We need a rim for the open top of a welded aluminium hull, so that a removable deck can be screwed down on it watertight.

Take the centre of the opening as datum. The hull's walls are 6 mm thick, with outer faces at x ±475 and y ±210, and the rim sits permanently on top of them. Two inner walls, 915 mm long, rise inside the rim.

The deck is held by 24 M5 screws: nine a side at y ±201, 111 mm apart, and three at each end at x ±466, 115 mm apart. Their shanks are 12 mm long and first pass 3 mm of deck and a 2 mm steel stop of 10 mm diameter, set in a foam gasket.

The deck brings down 50 kg of payload. It is opened for service outdoors, so the threads will see dirt and repeated use. Fifty a year.

Threads that are used again and again decide the thickness. After deck and stop, 7 mm of each screw is left, so I use 8 mm plate: the full 7 mm engages, which is 1.4 diameters. 5052 welds readily to the hull.

The ring is laser-cut in one piece, 958 × 428 mm outside and 21 mm wide. It overhangs the walls by 4 mm, which leaves a ledge for an outside fillet weld. Inside, it reaches 8 mm past the screw line, so each 10 mm stop has 3 mm of land beyond it and the foam a continuous seat. The 916 mm opening clears the inner walls.

The screw line runs 3 mm inside the walls' inner faces, so a 5 mm thread just misses the wall below.

The holes are drilled and tapped through a jig after welding, because the heat would pull them out of pattern.

CAD program (CadQuery, mm):

```python
"""Top frame. The centre of the opening lies at x = -10, and z = 0 is the face on the walls."""

import cadquery as cq

FRONT_X, REAR_X, HULL_Y = -485, 465, 210
FRAME_T = 8
FRAME_OVER = 4
FRAME_W = 21
DECK_L, DECK_W, DECK_X = REAR_X - FRONT_X + 2 * FRAME_OVER, 2 * (HULL_Y + FRAME_OVER), (FRONT_X + REAR_X) / 2
DECK_EDGE, DECK_SIDE_PITCH, DECK_END_PITCH = 13, 111, 115
DECK_SCREWS = [(DECK_X + k * DECK_SIDE_PITCH, s * (DECK_W / 2 - DECK_EDGE)) for s in (-1, 1) for k in range(-4, 5)] + [
    (DECK_X + s * (DECK_L / 2 - DECK_EDGE), k * DECK_END_PITCH) for s in (-1, 1) for k in (-1, 0, 1)]

opening = (
    cq.Workplane("XY")
    .center(DECK_X, 0)
    .rect(DECK_L - 2 * FRAME_W, DECK_W - 2 * FRAME_W)
    .extrude(FRAME_T)
    .edges("|Z")
    .fillet(6)
)
screw_holes = cq.Workplane("XY").pushPoints(DECK_SCREWS).circle(5 / 2).extrude(FRAME_T)

frame = (
    cq.Workplane("XY")
    .center(DECK_X, 0)
    .rect(DECK_L, DECK_W)
    .extrude(FRAME_T)
    .edges("|Z")
    .fillet(6)
    .cut(opening)
    .cut(screw_holes)
)

result = frame
```
